- First of three double gears inside a microscope's coarse knob. It slows the fine knob's turn by 10 to 37 and passes it on to the next gear, which slows it by 10 to 37 again.
- Datum: the outer face of the carrier plate. The knob's end wall is 13 mm from it.
- Bearings: a 2.1 mm hole through the 4 mm plate and a 2.15 mm hole through the 2.5 mm wall, both 9.4 mm from the fine shaft.
- Driver: 10 teeth, module 0.4, 20°, shift +0.3, on the fine shaft, from 6.8 to 10.2 mm.
- Driven wheel: 37 teeth, shift -0.3, from 3.6 to 6.6 mm, with its axis also 9.4 mm away. Its 3.1 mm arbor runs on past this gear.
- A post stands 11.3 mm from this gear's axis. It is 5.6 mm thick at the plate and tapers to 5.4 mm at this gear's wheel.
- Torque: 5 N mm at the knob (estimate), so 5 x 3.7 = 18.5 N mm here.
- Greased for life; 20,000 a year.

Wheel, pinion and pivots have to turn as one. The two meshes lie only 0.3 mm apart, so the pinion's teeth run right up to the wheel's face, where a hob would cut into the wheel. Moulding the piece from steel powder and sintering it forms both sets of teeth at once, and 20,000 a year pays for the mould. It parts at the wheel's face.

The wheel has 37 teeth of module 0.4, shifted -0.3 to suit its driver. It reaches 7.68 mm, which clears the neighbouring arbor by 0.17 mm and the post by 0.9 mm. The pinion has 10 teeth, shifted +0.3 against undercut.

The load is light: 18.5 / 2 = 9 N at the pinion. Steel is there for the fine teeth and the 2 mm pivots.

Between teeth and pivots the arbor is 3.1 mm thick, with 0.6° of draft. Its shoulders stop 0.15 mm short of plate and wall, so the gear floats without binding.

The model, in build123d:

```python
"""First gear: a wheel and a pinion on one arbor. The carrier plate's outer face is at z = 31, and z rises toward the knob's end wall. The branch k == 2 is for the third gear and is not used here."""

from math import acos, cos, degrees, pi, radians, sin, tan
from build123d import *

def tand(angle):
    return tan(radians(angle))


def polar(r, angle, *z):
    return (r * cos(radians(angle)), r * sin(radians(angle)), *z)


BACKLASH = 0.05
FINE_MODULE, SMALL, LARGE, SHIFT = 0.4, 10, 37, 0.3  # four meshes of 10 : 37 give 0.2 mm a fine turn
CARRIER = (27, 31)
WHEELS = (37.9, 34.6, 31.3)
KNOB_IN = 44
ADD = Mode.ADD


def outline(corners):
    """A sketch through corners (u, v) or (u, v, radius)."""
    clockwise = sum((b[0] - a[0]) * (b[1] + a[1]) for a, b in zip(corners, [*corners[1:], corners[0]])) > 0
    with BuildSketch() as sketch:
        Polygon(*[c[:2] for c in corners[::-1 if clockwise else 1]], align=None)
        for u, v, *r in corners:
            if r and r[0]:
                fillet(sketch.vertices().sort_by_distance((u, v, 0))[0], r[0])
    return sketch.face()


def pad(shape, start, end, draft=0, on=Plane.XY, mode=ADD, inset=0):
    """Extrudes corners or a face from start to end above a plane; it narrows by draft on the way."""
    face = shape if isinstance(shape, Face) else outline(shape)
    face = on.offset(start).location * (Face(face.outer_wire().offset_2d(-inset)) if inset else face)
    way = on.z_dir * (1 if end > start else -1)
    extrude(face if face.normal_at().dot(way) > 0 else -face, abs(end - start), taper=draft, mode=mode)


def section(profile, on):
    """Corners (diameter, z) or (diameter, z, radius), as a sketch beside the plane's normal."""
    return on.location * Plane.XZ.location * outline([(d / 2, *rest) for d, *rest in profile])


def boss(spots, d, start, end, draft=0, on=Plane.XY, mode=ADD):
    """Round bosses or cored holes of diameter d at start, which narrow by draft toward end."""
    pin = Solid.revolve(section([(0, start), (d, start), (d - 2 * abs(end - start) * tand(draft), end), (0, end)], Plane.XY), 360, Axis.Z)
    add([on.location * Pos(u, v) * pin for u, v in spots], mode=mode)


def gear(module, teeth, shift=0, phase=0):
    """The outline of an involute gear of 20 degrees, with a tooth at the angle phase."""
    r, pressure = module * teeth / 2, radians(20)
    base, root, tip = r * cos(pressure), r - module * (1.25 - shift), r + module * (1 + shift)
    foot, thick = max(base, root), module * (pi / 2 + 2 * shift * tan(pressure)) - BACKLASH

    def flank(radius, tooth, side):
        roll = acos(min(base / radius, 1))
        return polar(radius, phase + 360 * tooth / teeth + side * degrees(thick / 2 / r + tan(pressure) - pressure - tan(roll) + roll))

    edges = []
    for k in range(teeth):
        edges += [Edge.make_line(flank(tip, k, -1), flank(tip, k, 1)), Edge.make_line(flank(root, k, 1), flank(root, k + 1, -1))]
        for side in (-1, 1):
            edges.append(Edge.make_three_point_arc(*[flank(radius, k, side) for radius in (foot, (foot + tip) / 2, tip)]))
            if foot > root:
                edges.append(Edge.make_line(flank(root, k, side), flank(foot, k, side)))
    return Face(Wire(edges))


k = 0

with BuildPart() as cluster:
    z, low, high = WHEELS[k], CARRIER[1] + 0.15, KNOB_IN - 0.15
    pad(gear(FINE_MODULE, LARGE, -SHIFT), z, z + 3)
    boss([(0, 0)], 3.1, z + 3, high, 0.6)
    boss([(0, 0)], 2, high, high + 2.3)
    if k == 2:
        boss([(0, 0)], 5.3, z, CARRIER[0])
        pad(gear(FINE_MODULE, SMALL, SHIFT), CARRIER[0], 23.3)
    else:
        pad(gear(FINE_MODULE, SMALL, SHIFT), z, z - 3.3)
        boss([(0, 0)], 3.1, z - 3, low, 0.6)
        boss([(0, 0)], 2, low, low - 2.8)

result = cluster.part
```
